This lower shell of a racing quadcopter carries four arms, a circuit board and a 200 g slide-on battery, outdoors, 3,000 a year; coordinates are mm from the craft's centre on the ground, y lengthwise. Arm roots 24.4 wide, z 22 to 35, enter 30° off x and end at (±32.6, ±43.5); M3 screws rise through them at (±38.5, ±57.3) and (±47.5, ±41.7) into a cover with a 154 × 116 waisted rim at z 35, and the board, z 25.8, has M3 screws at (±37, ±19) and a Micro-B USB socket facing −x at y 11.5. The battery's 1.3 top, at z 19, slides 8 along −x on slots 15 × 6.4 with 6 × 2.2 necks (sides +y, −y, +y, −y), from (18, 39), (−25, 8), (18, −40.5) and (−25, −56.5), has a Ø5.5 latch pocket at (−40, −4.7), and meets an XT60 plug at (9, 58.4, 12.4) in a recess that runs from x 9 toward −x, open at the top from y 48.3 to 69.1, floor at z 5.8; a motor 55 outside the wall takes 100 N downward.

The hand load puts 100 N × 55 mm = 5.5 N m into one arm's seat, so I want a stiff, tough shell: PA6-GF30, injection moulded, with 1.4 mm floor and walls.

Each arm enters through a gate whose sill, at z 22, carries it. Inside, two 1.5 mm walls guide the root and keep side blows off its connector, and 9 mm seats support it at the screws. The screw heads are sunk into the floor, clear of the battery.

Four hooks with 1.5 mm toes hang below the floor. A window above each toe lets the mould's core form it without a slide. The latch is a 9 mm wide tongue cut free in the floor and joined to a strip of the side wall, which serves as thumb pad. Its tooth reaches 1.2 mm into the pocket, square on the holding side and ramped at 30° on the other. The XT60 plug lies in a cradle with at least 0.35 mm of float each side, so the hooks carry the battery and the contacts do not.

CAD program (CadQuery, mm):

```python
"""Chassis."""

import math
import cadquery as cq

MOTOR_X, MOTOR_Y, ARM_ANGLE = 101, 83, 30
ROTORS = [("front left", 1, -1, -1, 89.5, 16), ("front right", -1, -1, 1, 95.5, 26), ("rear right", -1, 1, -1, 274, 52), ("rear left", 1, 1, 1, 263, 58)]
QUARTER = [(50.2, 0), (51.2, 11), (53.8, 21.5), (56.7, 31.5), (58, 41), (56.7, 50.5), (52, 59.5), (43.5, 66.8), (31, 72.5), (16, 75.9), (0, 77)]  # waisted outline
DRAFT = 1.5
SHUT_DRAFT = 3
M3_CLEAR = 3.4
INSERT_D = 4
RIM_Z = 35
COVER_BOSS_D = 7.2
KEY_INSET, KEY_TOP_Z = (4, 7), 39  # the key that bars the cover from going on back to front
ARM_BOTTOM_Z = 22
ROOT_FROM = 56.5
ROOT_TO = 79
ROOT_HALF = 12.2
ARM_SCREWS = [(67, -9), (67, 9)]
FLOOR_Z, FLOOR_TOP_Z, CHASSIS_WALL, RIB, CHASSIS_R = 19.2, 20.6, 1.4, 1.1, 0.6
CHASSIS_SIDE = [(FLOOR_Z, 1.8), (27, 0.7), (RIM_Z, 0)]  # z, inset from the outline
BOARD_Z = 25.4
BOARD_T = 1.6
BOARD_HALF_W = 46
BOARD_TOP_Z = BOARD_Z + BOARD_T
MAIN_BOARD_T = 1.2  # thinner than BOARD_T, to save weight; its top stays at BOARD_TOP_Z
MAIN_BOARD_Z = BOARD_TOP_Z - MAIN_BOARD_T
BOARD_SCREWS = [(x, y) for x in (-37, 37) for y in (-19, 19)]
USB_Y, USB_W, USB_SILL_Z = 11.5, 12.6, 23.5  # passes the largest Micro-B overmould, 10.6 x 8.5
TONGUE_ROOT_X, TONGUE_W, TONGUE_SLIT, THUMB_TOP_Z = -20, 9, 1.2, 31  # the battery's latch: 10 N on the thumb pad lifts its tooth clear
FLOOR_WINDOWS = [(22, 43, -11, 11), (-16, 12, -26, -14), (-1, 18, -54, -36), (-13, 13, 34, 46)]
PACK_PADS, PACK_PAD, PACK_PAD_SUNK = [(11, 12), (24, -22)], (14, 10, 2), 1.3  # firm foam, squeezed by a quarter, keeps the pack down on its hooks
CRADLE_X, CRADLE_FLOAT = (-7.6, 8.5), 0.4  # the battery plug floats, so that the hooks and not the contacts carry the pack
LID_TOP_Z = 19
LID_T = 1.3
LID_Z = LID_TOP_Z - LID_T
SLOTS = [(18, 39, 1), (-25, 8, -1), (18, -40.5, 1), (-25, -56.5, -1)]  # x of the wide end, y, side of the narrow part
SLOT_L = 15
SLOT_W = 6.4
SLOT_NECK_L = 6
SLOT_NECK_W = 2.2
HOOK_L = 12
HOOK_T = 1.5
HOOK_PLAY = 0.15
HOOK_RAMP = (2.5, 0.8)
DIMPLE_D = 5.5
LATCH, LATCH_DEEP, LATCH_PLAY, LATCH_LAND, LATCH_RAMP = (-40, -4.7), 1.2, 0.15, 0.6, 30
XT60_Y = 58.4
XT60_W = 15.5
XT60_H = 8.1
RECESS_END_X = 9  # the socket's shoulder is flush with it, so that a plug goes right home
XT60_MALE_X = (RECESS_END_X - 16.1, RECESS_END_X - 0.1)
XT60_GROOVE = (-5.6, -4, 1)
BATTERY_WIRE_X = -18.5
CELL_Z = 7.5
PACK_BOARD_Z = CELL_Z - BOARD_T / 2
PACK_TOP_Z = PACK_BOARD_Z + BOARD_T
XT60_Z = PACK_TOP_Z + XT60_H / 2
TAPE = (14, 10, 1)
CRADLE_Z = PACK_TOP_Z - TAPE[2]


def tan(degrees):
    return math.tan(math.radians(degrees))


ARMS = [cq.Location((sx * MOTOR_X, sy * MOTOR_Y, 0), (0, 0, 1), 90 + sx * (90 + sy * ARM_ANGLE)) for _, sx, sy, *_ in ROTORS]


def outline(z, inset=0.0):
    """The waisted outline at height z, moved inward by inset."""
    half = [(x, -y) for x, y in QUARTER[:0:-1]] + QUARTER
    ring = [cq.Vector(x, y, 0) for x, y in half + [(-x, y) for x, y in half[-2:0:-1]]]
    points = []
    for before, here, after in zip(ring[-1:] + ring, ring, ring[1:] + ring[:1]):
        along = ((here - before).normalized() + (after - here).normalized()).normalized()
        points.append(here + cq.Vector(-along.y * inset, along.x * inset, z))
    steps = [0.0]
    for here, after in zip(ring, ring[1:] + ring[:1]):
        steps.append(steps[-1] + (after - here).Length)
    return cq.Wire.assembleEdges([cq.Edge.makeSpline(points, periodic=True, parameters=steps)])


def waisted(levels):
    return cq.Solid.makeLoft([outline(*level) for level in levels])


def on_outline(k, sx, sy):
    """A place on the outline whose x points outward."""
    (x0, y0), (x, y), (x1, y1) = QUARTER[k - 1:k + 2]
    return cq.Location((sx * x, sy * y, 0), (0, 0, 1), math.degrees(math.atan2(sy * (x0 - x1), sx * (y1 - y0))))


def block(x0, x1, y0, y1, z0, z1, draft=DRAFT):
    """A block with these sizes at z0, which narrows toward z1."""
    lean = abs(z1 - z0) * tan(draft)
    (x0, x1), (y0, y1) = sorted((x0, x1)), sorted((y0, y1))
    return (
        cq.Workplane("XY", origin=((x0 + x1) / 2, (y0 + y1) / 2, z0))
        .rect(x1 - x0, y1 - y0)
        .workplane(offset=z1 - z0)
        .rect(x1 - x0 - 2 * lean, y1 - y0 - 2 * lean)
        .loft(ruled=True)
        .val()
    )


def post(x, y, d, z0, z1, draft=1.0):
    """A round post of diameter d at z0, which narrows toward z1."""
    at = cq.Location(cq.Plane(origin=(x, y, z0), xDir=(1, 0, 0), normal=(0, 0, z1 - z0)))
    height = abs(z1 - z0)
    solid = cq.Solid.makeCone(d / 2, d / 2 - height * tan(draft), height) if draft else cq.Solid.makeCylinder(d / 2, height)
    return solid.moved(at)


def level(edges, z):
    """The edges that lie flat at this height."""
    return [edge for edge in edges if all(abs(edge.positionAt(f).z - z) < 0.01 for f in (0, 0.4, 1))]


def cover_bosses():
    return [(arm * cq.Location((x, y, 0))).toTuple()[0][:2] for arm in ARMS for x, y in ARM_SCREWS]


def hook_sizes(x, y, side):
    """Where a hook sits in its stepped slot: x from and to; y of the stem's back, the stem's front and the toe."""
    end, back = x + SLOT_L + SLOT_NECK_L - 0.1, y + side * (SLOT_W / 2 - HOOK_PLAY)
    return end - HOOK_L, end, back, back - side * (SLOT_NECK_W - 2 * HOOK_PLAY), back - side * (SLOT_W - 2 * HOOK_PLAY)


def hook_window(x, y, side):
    """The window over a hook's toe, which forms its top and the ramp that draws the lid up."""
    (start, end, _, front, toe), (run, drop), over = hook_sizes(x, y, side), HOOK_RAMP, 0.3
    ramp = (
        cq.Workplane("XZ", origin=(0, front, 0))
        .polyline([(end - run, LID_Z), (end + over, LID_Z - drop * (1 + over / run)), (end + over, LID_Z)])
        .close()
        .extrude(side * (abs(toe - front) + over))
    )
    return ramp.union(block(start - over, end + over, front, toe - side * over, LID_Z, BOARD_Z, -SHUT_DRAFT)).val()


def latch_tooth():
    """Square on the side that holds, so that a pull draws it deeper; a ramp on the side that the pack meets."""
    (x, y), d, tip = LATCH, DIMPLE_D - 2 * LATCH_PLAY, LID_TOP_Z - LATCH_DEEP
    ramp = cq.Plane(origin=(x - d / 2 + LATCH_LAND, y, tip), xDir=(0, 1, 0), normal=(-tan(LATCH_RAMP), 0, 1))
    below = cq.Workplane(ramp).rect(20, 20).extrude(-10)
    return cq.Workplane(obj=post(x, y, d, FLOOR_Z, tip)).cut(below).val()


GUIDES = [on_outline(k, sx, sy) for k in (2, 9) for sx in (1, -1) for sy in (1, -1)]
CRADLE_HALF = XT60_W / 2 + CRADLE_FLOAT


def pad_pocket(x, y, wall=0.0):
    w, l = PACK_PAD[0] / 2 + 0.4 + wall, PACK_PAD[1] / 2 + 0.4 + wall
    return block(x - w, x + w, y - l, y + l, FLOOR_Z, FLOOR_Z + PACK_PAD_SUNK + wall)


def chassis_skin():
    hooks = [hook_sizes(*slot) for slot in SLOTS]
    skin = waisted(CHASSIS_SIDE).fuse(
        *[block(-4.6, -2.3, -RIB / 2, RIB / 2, RIM_Z, RIM_Z + 1.5, 4).moved(place) for place in GUIDES],  # rib tips that locate the cover's rim
        block(-KEY_INSET[1], -KEY_INSET[0], -RIB / 2, RIB / 2, RIM_Z, KEY_TOP_Z, 1).moved(on_outline(9, 1, 1)),
        *[block(start, end, back, front, FLOOR_Z, LID_Z, 0) for start, end, back, front, _ in hooks],  # battery hooks: stems and toes
        *[block(start, end, back, toe, LID_Z, LID_Z - HOOK_T, 10) for start, end, back, _, toe in hooks],
        latch_tooth(),
        block(*CRADLE_X, XT60_Y - CRADLE_HALF - 1.65, XT60_Y + CRADLE_HALF + 1.65, FLOOR_Z, CRADLE_Z - RIB, SHUT_DRAFT),
    ).clean()
    skin = skin.cut(*[pad_pocket(x, y) for x, y in PACK_PADS], *[post(x, y, 6.9, FLOOR_Z, FLOOR_Z + 2, 45) for x, y in cover_bosses()]).clean()  # ISO 10642 M3
    return skin.cut(*[post(x, y, M3_CLEAR, FLOOR_Z, ARM_BOTTOM_Z, 0) for x, y in cover_bosses()]).clean()


def arm_channel():
    """What stands on the floor round one arm's root: side walls, a pad that the root's end bears on, two screw seats and a rib to the middle."""
    foot = FLOOR_TOP_Z - 0.5
    walls = [block(ROOT_FROM - 2, ROOT_TO, side * (ROOT_HALF + 0.4), side * (ROOT_HALF + 1.9), RIM_Z - 2, foot, -1) for side in (1, -1)]
    pad = block(ROOT_TO - 4, ROOT_TO - 0.3, -ROOT_HALF - 1, ROOT_HALF + 1, ARM_BOTTOM_Z, foot, -1)
    rib = block(ROOT_TO - 2, ROOT_TO + 26, -RIB / 2, RIB / 2, ARM_BOTTOM_Z, foot, -1)
    seats = [post(x, y, 9, ARM_BOTTOM_Z, foot, -1) for x, y in ARM_SCREWS]
    return pad.fuse(*walls, rib, *seats).clean()


def latch_slits():
    """They free the tongue in the floor, and with it a strip of the side wall, which is the thumb pad."""
    y, half, outside = LATCH[1], TONGUE_W / 2, -QUARTER[0][0] - 3
    slits = [block(outside, TONGUE_ROOT_X, y + side * half, y + side * (half + TONGUE_SLIT), FLOOR_Z - 0.2, RIM_Z, -SHUT_DRAFT) for side in (1, -1)]
    return slits + [block(outside + 0.5, -BOARD_HALF_W, y - half - 0.5, y + half + 0.5, RIM_Z, THUMB_TOP_Z, SHUT_DRAFT)]


def floor_openings():
    """The way of the battery's wires, and windows that save weight."""
    return [
        cq.Workplane("XY", origin=((x0 + x1) / 2, (y0 + y1) / 2, FLOOR_Z - 0.2))
        .box(x1 - x0, y1 - y0, ARM_BOTTOM_Z - FLOOR_Z + 0.4, centered=(True, True, False))
        .edges("|Z")
        .fillet(3)
        .val()
        for x0, x1, y0, y1 in [*FLOOR_WINDOWS, (BATTERY_WIRE_X - 3.5, CRADLE_X[0] + 3, XT60_Y - 7, XT60_Y + 7)]
    ]


def cradle_room():
    """Open at both ends; two ribs stand in the plug's groove and take its push and pull."""
    x0, x1, deep = XT60_GROOVE
    room = block(CRADLE_X[0], XT60_MALE_X[1], XT60_Y - CRADLE_HALF + 0.1, XT60_Y + CRADLE_HALF - 0.1, CRADLE_Z, FLOOR_TOP_Z, -SHUT_DRAFT)  # at its ends the mould shuts steel on steel
    ribs = [block(x0 + 0.4, x1 - 0.15, XT60_Y + side * (CRADLE_HALF - deep + 0.1), XT60_Y + side * (CRADLE_HALF + 1), XT60_Z + XT60_H / 2, CRADLE_Z - 0.5, -0.6) for side in (1, -1)]
    return room.cut(*ribs).clean()


def chassis_room():
    channel = arm_channel()
    gate = block(ROOT_FROM - 5, ROOT_FROM + 5, -ROOT_HALF - 0.25, ROOT_HALF + 0.25, ARM_BOTTOM_Z, RIM_Z, -SHUT_DRAFT)
    sides = [(max(z, FLOOR_TOP_Z), inset + CHASSIS_WALL) for z, inset in CHASSIS_SIDE]
    room = waisted(sides).cut(
        *[channel.moved(arm) for arm in ARMS],
        *[block(-4.6, 0, -RIB / 2, RIB / 2, RIM_Z, FLOOR_TOP_Z, -0.6).moved(place) for place in GUIDES],
        block(-KEY_INSET[1], -KEY_INSET[0], -RIB / 2, RIB / 2, RIM_Z, FLOOR_TOP_Z, -0.6).moved(on_outline(9, 1, 1)),
        *[post(x, y, COVER_BOSS_D, MAIN_BOARD_Z, FLOOR_TOP_Z, -1) for x, y in BOARD_SCREWS],
    ).clean()

    # the upright corners where ribs and channels meet the side wall; the wall's own seam is at x = 0
    wall_foot = outline(*sides[0])
    upright = [
        edge
        for edge in room.Edges()
        if abs(edge.endPoint().z - edge.startPoint().z) > 5 and abs(edge.Center().x) > 1 and edge.distance(wall_foot) < 0.1
    ]
    room = room.fillet(CHASSIS_R, [*level(room.Edges(), FLOOR_TOP_Z), *upright])

    room = room.cut(*[pad_pocket(x, y, 1.2) for x, y in PACK_PADS]).clean()
    room = room.fuse(
        *[gate.moved(arm) for arm in ARMS],
        block(-QUARTER[2][0] - 2, -BOARD_HALF_W, USB_Y - USB_W / 2, USB_Y + USB_W / 2, RIM_Z, USB_SILL_Z, SHUT_DRAFT),
    ).clean()
    return room.fuse(
        *[hook_window(*slot) for slot in SLOTS],
        *latch_slits(),
        *floor_openings(),
        cradle_room(),
        *[post(x, y, INSERT_D, MAIN_BOARD_Z, FLOOR_Z, 0) for x, y in BOARD_SCREWS],
    ).clean()


chassis = chassis_skin().cut(chassis_room()).clean()

result = cq.Workplane(obj=chassis)
```
